Each arm of our wooden robot swings on a pin, and the pin needs a bearing in the beech torso. Measure from the torso's side face.

The pin's shank is 7.9 mm across. Outside, the arm's ball turns against the bearing on a flat 11.1 mm across, 0.8 mm clear of the face. Inside, a washer of 11.5 mm, a spring and the pin's 11 mm head follow, taking 8.5 mm of length. They pull the ball inward with 13 N. These pieces are too wide to go in past the bearing, so they must be fitted along with it. The neck pocket begins 23.7 mm in.

We'll bore the torso and cut the pin to suit you. The ball may be pulled outward with 90 N, or sideways at 11.2 mm from its flat. Rooms may be damp. Make 40,000 a year.

The bearing turns slowly and lightly, so plain beech on beech will do. It is turned and drilled in one chucking and left bare for glue.

The outside is 13.9 mm, for a 14 mm hole. That hole lets the 11.5 mm washer and the pin's head enter the torso with the bush, which then shuts them in. The outer end also reaches past the edge of the ball's 11.1 mm flat.

The 8.3 mm bore leaves 0.4 mm on the pin's diameter for swelling. The length is 13 mm, with 12.2 mm of it in the torso: a 90 N pull is 90 / (π × 14 × 12.2) = 0.17 MPa on the glue. With the 8.5 mm of pieces behind it, the stack ends 20.7 mm in and stays clear of the neck pocket. Small chamfers at the inner end help the bush into its hole and the pin into the bore.

CAD program (FreeCAD, mm):

```python
"""Shoulder bush. The face that the ball turns on is at z = 0."""

import FreeCAD as App
import Part
from FreeCAD import Vector

GLUE = 0.1  # play of a glued dowel or moulding, taken off its diameter
SMALL_LEAD = 0.3  # lead-in chamfers
BUSH_D = 14
BUSH_L = 13
BUSH_BORE = 8.3


def bore(shape, top, d, depth, lead):
    """Cuts a hole of the given depth down from the given height. The bush's goes right through."""
    hole = Part.makeCylinder(d / 2, depth, Vector(0, 0, top - depth))
    mouth = Part.makeCone(d / 2 - lead, d / 2 + lead, 2 * lead, Vector(0, 0, top - 2 * lead))
    return shape.cut(hole).cut(mouth)


bush = Part.makeCylinder((BUSH_D - GLUE) / 2, BUSH_L)
top_edge = [e for e in bush.Edges if abs(e.CenterOfMass.z - BUSH_L) < 0.01]
bush = bush.makeChamfer(SMALL_LEAD, top_edge)
bush = bore(bush, BUSH_L, BUSH_BORE, BUSH_L, SMALL_LEAD)

result = bush
Part.show(result)
```
